- Job: in a dancing robot's leg, two cross ties join the knee's side plates. This part joins the ties, so that the knee box cannot lean over sideways.
- Ties: each 94 mm long and 5 mm thick, lying level, their mid-planes 43 mm apart. Their rear edges are flush and carry M2.5 threads 36 mm left and right of the middle.
- Side plates: inner faces 94 mm apart.
- Behind the ties: servo cases start 6.7 mm from the rear edges.
- Load: 40 N sideways between the ties, about half the robot's weight.
- Indoors, 4 a year.

The ties must not slide sideways past each other, and only 6.7 mm is free behind them. A flat panel across both rear edges does this in shear. I cut it from 1.5 mm 5052 sheet by laser, with no bends. With 1.4 mm screw heads it stands 2.9 mm proud, which leaves 3.8 mm to the servos.

It is 93 mm wide, so it drops between the side plates with 0.5 mm a side, and 51 mm high, which puts 4 mm of metal from each screw's centre to the edge. Four 2.8 mm holes on 72 x 43 mm meet the threads.

A 40 x 22 mm window with 5 mm corners leaves strips 26.5 mm wide on either side. Each strip takes 20 N over half the window's height: 20 x 11 / (1.5 x 26.5² / 6) = 1.3 MPa. The thickness is there for a flat, handleable plate, not for strength.

The model, in CadQuery:

```python
"""Knee web, drawn lying flat: in the knee y is up, z points to the rear, and z = 0 lies on the ties' rear edges, midway between the ties."""

import cadquery as cq

THIN = 1.5
THICK = 2
FREE25 = 2.8
LEG_W = 98                                  # over the outsides of the knee's side plates
LEG_IN = LEG_W / 2 - THICK
TIE_Z = 21.5
WEB_SCREW_X = 36
KNEE_WINDOW = (40, 22)


window = cq.Workplane("XY").rect(*KNEE_WINDOW).extrude(THIN).edges("|Z").fillet(5)

result = (
    cq.Workplane("XY")
    .rect(2 * LEG_IN - 1, 2 * TIE_Z + 8)
    .extrude(THIN)
    .edges("|Z")
    .fillet(2)
    .faces(">Z")
    .workplane(origin=(0, 0, 0))
    .rect(2 * WEB_SCREW_X, 2 * TIE_Z, forConstruction=True)
    .vertices()
    .hole(FREE25)
    .cut(window)
)
```
